In a film carriage, a sprung roller takes up slack, and its position sets the motor's speed. Two of these arms, one above and one below, carry the roller.

From the arm's pivot, with the film slack:
- Pivot: M6 stud
- Roller's shaft: M6 screw at (68, -42) mm
- Spring pin or stop pin: M6, screwed into the arm at 40 mm radius, in direction 210°
- An analogue inductive sensor, 12 mm across, looks at the arm's face from (81, -24) mm; its signal must change steadily over the travel
- Travel: 30° clockwise
- Film tension: up to 90 N on each side of the roller; one arm may carry it all
- The same part must serve above and below
- 600 a year

Lever, spring tail and sensor target can all lie in one plane, so the arm is a single flat piece. It is laser-cut from 3.04 mm S235, which an inductive sensor sees well, and zinc plated. Flat, it serves above and below, the same way up.

Pivot and roller have 6.6 mm clearance holes. The tail's hole is tapped M6, and a nut locks the pin.

Beside the roller the plate widens into a flag. With slack film its edge reaches about 5 mm past the sensor's middle. As the arm turns 30°, the edge falls away and uncovers the sensor bit by bit, which gives a gradual signal where a square edge would switch.

The worst pull is 180 N at 80 mm, or 14.4 Nm. At the pivot the plate is about 32 mm wide, less its hole: 510 mm³, so 28 MPa if one arm takes everything.

CAD program (build123d, mm):

```python
"""Dancer arm. The tail takes the spring; the flag's curved edge uncovers the sensor bit by bit."""

import math
from build123d import *

T3 = 3.04
CLEAR = {3: 3.4, 4: 4.5, 5: 5.5, 6: 6.6, 8: 9, 10: 11, 12: 13}  # clearance holes
DANCER_ARM = (68, -42)
TAIL_R = 40
TAIL_ANGLE = 210
X, Y, Z = Vector(1, 0, 0), Vector(0, 1, 0), Vector(0, 0, 1)
CUT = Mode.SUBTRACT


def polar(radius, angle, about=(0, 0)):
    return about[0] + radius * math.cos(math.radians(angle)), about[1] + radius * math.sin(math.radians(angle))


def across(axis, at):
    """The sketch plane square to an axis. Its coordinates are the two other axes, in the order x, y, z."""
    return {"x": Plane.YZ.offset(at), "y": Plane.XZ.offset(-at), "z": Plane.XY.offset(at)}[axis]


def outline(points, plane=Plane.XY):
    """A sketch from its corners (u, v) or (u, v, radius)."""
    spots, corners, edges = [Vector(p[0], p[1]) for p in points], [], []
    for k, (spot, point) in enumerate(zip(spots, points)):
        if len(point) < 3 or not point[2]:
            corners.append([spot])
            continue
        back, on = (spots[k - 1] - spot).normalized(), (spots[(k + 1) % len(spots)] - spot).normalized()
        half = math.radians(back.get_angle(on)) / 2
        reach, sag = point[2] / math.tan(half), point[2] * (1 / math.sin(half) - 1)
        corners.append([spot + back * reach, spot + (back + on).normalized() * sag, spot + on * reach])
    for before, corner in zip(corners[-1:] + corners, corners):
        if (corner[0] - before[-1]).length > 1e-5:
            edges.append(Edge.make_line(before[-1], corner[0]))
        if len(corner) == 3:
            edges.append(Edge.make_three_point_arc(*corner))
    return plane * Face(Wire(edges))


def prism(axis, points, start=-3000, end=3000, mode=Mode.ADD):
    extrude(outline(points, across(axis, start)), end - start, dir={"x": X, "y": Y, "z": Z}[axis], mode=mode)


def rounds(axis, d, spots, start, end, mode=Mode.ADD):
    discs = [across(axis, start) * Pos(u, v) * Face(Wire.make_circle(d / 2)) for u, v in spots]
    extrude(discs, end - start, dir={"x": X, "y": Y, "z": Z}[axis], mode=mode)


def holes(axis, d, spots, start=-3000, end=3000):
    rounds(axis, d, spots, start, end, CUT)


DANCER_TAIL = polar(TAIL_R, TAIL_ANGLE)

with BuildPart() as arm:
    prism("z", [(-2, 15, 25), (-50, -16, 8), (-38, -34, 8), (0, -14, 20), (68, -59, 12), (87, -44, 10), (86, -4, 60), (75, 22, 6)], 0, T3)
    holes("z", CLEAR[6], [(0, 0), DANCER_ARM])
    holes("z", 6, [DANCER_TAIL])

result = arm.part
```
